To lock the cutter height of a wood moulder, the operator turns a 63 mm star knob outside the cabinet, and this part presses the slide's gib from there. Along its axis, measured from the floor of the gib's seat, it meets the seat itself (8.2 mm bore, 6.8 mm deep, in a face that slopes at 60 degrees), an M12 thread in the iron guide from 8 to 28 mm, a rubber grommet of 12.2 mm bore that ends at 378.5 mm, and beyond it the knob, whose 12 mm bore is 22 mm deep with a 4 mm cross pin 10 mm from its mouth. The yearly need is 1,200, for use by hand in wood dust.

A screw in the guide has to be worked from outside a cabinet wall some 350 mm away. One rod does both jobs. Its thrust is taken up in the guide's thread, so the long part beyond carries only the knob's torque and can't buckle.

It is turned from 12 mm bright bar in free-cutting steel. The M12 thread, the grommet and the knob all suit that diameter, so most of the 416 mm length stays as drawn. Zinc plating protects the exposed end.

The tip is an 8 mm dog point, which turns freely in the 8.2 mm seat. It is 12 mm long because the gib's back slopes: the thread's end then still clears it by almost 2 mm. The thread is 40 mm long.

The knob begins 394 mm from the tip, 15.5 mm outside the grommet. At 1.75 mm a turn it can follow the gib inward for more than eight turns before it touches.

CAD program (FreeCAD, mm):

```python
"""Lock rod."""

import math

import FreeCAD as App
import Part
from FreeCAD import Vector

UP = Vector(0, 0, 1)
RIGHT = Vector(1, 0, 0)
CENTRE_D = 5  # centre holes in shafts
LOCK_ROD_D = 12
LOCK_ROD_L = 416
LOCK_THREAD = (12, 52)
LOCK_KNOB_SEAT = 22
LOCK_KNOB_PIN = 10


def drill(d, place, way, depth):
    return Part.makeCylinder(d / 2, depth, place, way)


def centre_hole(z, way, mouth=CENTRE_D):
    """A 60 degree centre in the end at z, for turning and grinding."""
    return Part.makeCone(mouth / 2, 0, mouth / 2 / math.tan(math.radians(30)), Vector(0, 0, z), way)


# A shaft of two steps, with its outer corners chamfered
edge = 0.5
end = Part.makeCylinder(8 / 2, LOCK_THREAD[0])
end = end.makeChamfer(edge, [e for e in end.Edges if e.CenterOfMass.z < 0.01])
shaft = Part.makeCylinder(LOCK_ROD_D / 2, LOCK_ROD_L - LOCK_THREAD[0], Vector(0, 0, LOCK_THREAD[0]))
shaft = shaft.makeChamfer(edge, [e for e in shaft.Edges if isinstance(e.Curve, Part.Circle)])
rod = shaft.fuse(end).removeSplitter()

rod = rod.cut(centre_hole(0, UP, CENTRE_D / 2))
rod = rod.cut(drill(4, Vector(-LOCK_ROD_D, 0, LOCK_ROD_L - LOCK_KNOB_SEAT + LOCK_KNOB_PIN), RIGHT, 2 * LOCK_ROD_D))

result = rod
Part.show(result)
```
